The filter basket of a pool robot has a large window in each long wall. This frame holds the mesh there: two per robot, 120,000 a year.

Datum: the middle of the window, on the wall's flat inner face, outward positive.
- The window is 170 mm wide and 118 mm high. The wall is 2 mm thick at its lower edge and 3 mm at its upper edge.
- The flat inner face is 194 mm wide and 159 mm high.
- A woven polypropylene mesh, 183 x 131 mm and 0.3 mm thick, is welded to the frame's side toward the debris.
- The basket's bottom door, folded fully open, lies outside the rear long wall: 1.2 mm from its outer face at the window's lower edge, 5.3 mm at the upper edge.

Water flows outward. A clogged mesh presses on the frame with about 0.03 bar. Keep as much of the mesh open as you can. Owners take the frame out by hand to renew it, so it fits from inside the basket and needs no tools.

The mesh is polypropylene and has to be welded on, so the frame is polypropylene too, injection moulded as a flat grid.

It measures 184 x 132 mm and laps the window by 7 mm all round. Lying inside the wall, it is pressed home by the water, and its clips carry no load. Eight panes of 39 x 55 mm leave most of the mesh open.

The bars are 3 mm wide. Each upright one carries 0.003 MPa x 42 mm over 118 mm, or 220 N mm. At 2.5 mm thick that would be about 70 MPa, more than polypropylene bears. A rib 2.5 mm high on each, standing out into the window, brings it down to about 20 MPa.

Four hooks, 10 mm wide, catch behind the window's top and bottom edges, each sized to the wall there. The frame is bowed by hand to let them through. Small lugs locate it sideways. Slots under the barbs let the mould open straight; the mesh covers them.

The lower hooks are shorter than the upper ones, for the open door. Ending 2 mm beyond the barb's catching face, as the upper ones do, they would stand 2.1 mm out of the wall, where the door leaves 1.2 mm; on the rear wall it would land on them and could lever the frame loose. They end 0.8 mm beyond that face, which clears the door by 0.3 mm.

The model, in CadQuery:

```python
"""Long filter frame."""

import math
import cadquery as cq

THIN = 2.5  # wall of the small mouldings
DRAFT = 0.6
SIDES = (1, -1)
BASKET_W = 204
BASKET_Z = (38.5, 197.5)
BASKET_WALL = 1.8
BASKET_DRAFT = 0.5
FILTER_Z = 120
FILTER_H = 132
FILTER_MARGIN = 10
FILTER_RIM = 9
FILTER_LAP = 7
FILTER_RIB = 2.5  # width and height of the ribs on a frame's bars, which bear a clogged mesh


def basket_wall(z):
    """Thickness of the basket's wall, which has all its draft inside."""
    return BASKET_WALL + (z - BASKET_Z[0]) * math.tan(math.radians(BASKET_DRAFT))


def filter_hooks(width):
    """Places on a frame's top and bottom bar, with x toward its edge, and the wall that each hook spans."""
    reach = FILTER_H / 2 - FILTER_LAP - 0.15
    return [
        (cq.Location((u * width / 4, v * reach, 0), (0, 0, 1), v * 90), basket_wall(FILTER_Z + v * reach) + 0.1)
        for u in SIDES
        for v in SIDES
    ]


def hook_slot(grip):
    """The mould reaches a hook's barb through this; the mesh covers it."""
    height = grip + THIN
    spread = 2 * height * math.tan(math.radians(DRAFT))
    return (
        cq.Workplane("XY", origin=(0.55, 0, -THIN))
        .rect(1.1 + spread, 10.6 + spread)
        .extrude(height, taper=DRAFT)
    )


width = BASKET_W - 2 * FILTER_MARGIN
columns = 4

pane = (width - 2 * FILTER_RIM + 3) / columns, (FILTER_H - 2 * FILTER_RIM + 3) / 2
wide, high = (size - 2 * FILTER_LAP - 1 for size in (width, FILTER_H))

window = cq.Workplane("XY").rect(pane[0] - 3, pane[1] - 3).extrude(-THIN).edges("|Z").fillet(2).val()
windows = cq.Workplane("XY").rarray(*pane, columns, 2).eachpoint(lambda loc: window.moved(loc))
long_rib = cq.Workplane("XY").rect(wide, FILTER_RIB).extrude(FILTER_RIB, taper=DRAFT)
cross_ribs = (
    cq.Workplane("XY")
    .rarray(*pane, columns - 1, 1)
    .rect(FILTER_RIB, high)
    .extrude(FILTER_RIB, taper=DRAFT)
)
# lugs that stand in the window's sides
lugs = (
    cq.Workplane("XY")
    .rarray(width - 2 * FILTER_LAP - 2, 2 * FILTER_H / 3, 2, 2)
    .rect(1.7, 12)
    .extrude(2, taper=DRAFT)
)

frame = (
    cq.Workplane("XY")
    .rect(width, FILTER_H)
    .extrude(-THIN)
    .edges("|Z")
    .fillet(4)
    .cut(windows)
    .union(long_rib)
    .union(cross_ribs)
    .union(lugs)
)

for place, grip in filter_hooks(width):
    nose = 0.8 if place.toTuple()[0][1] < 0 else 2  # the basket's open door lies close outside the lower hooks
    hook = (
        cq.Workplane("XZ", origin=(0, 5, 0))
        .polyline([
            (-1.7, 0),
            (0, 0),
            (0, grip),
            (0.75, grip),
            (0.75, grip + 0.5),
            (0.75 - (nose - 0.5) / 1.2, grip + nose),
            (-1.5, grip + nose),
        ])
        .close()
        .extrude(10)
    )
    frame = frame.union(cq.Workplane(obj=hook.val().moved(place)))
    frame = frame.cut(cq.Workplane(obj=hook_slot(grip).val().moved(place)))

result = frame
```
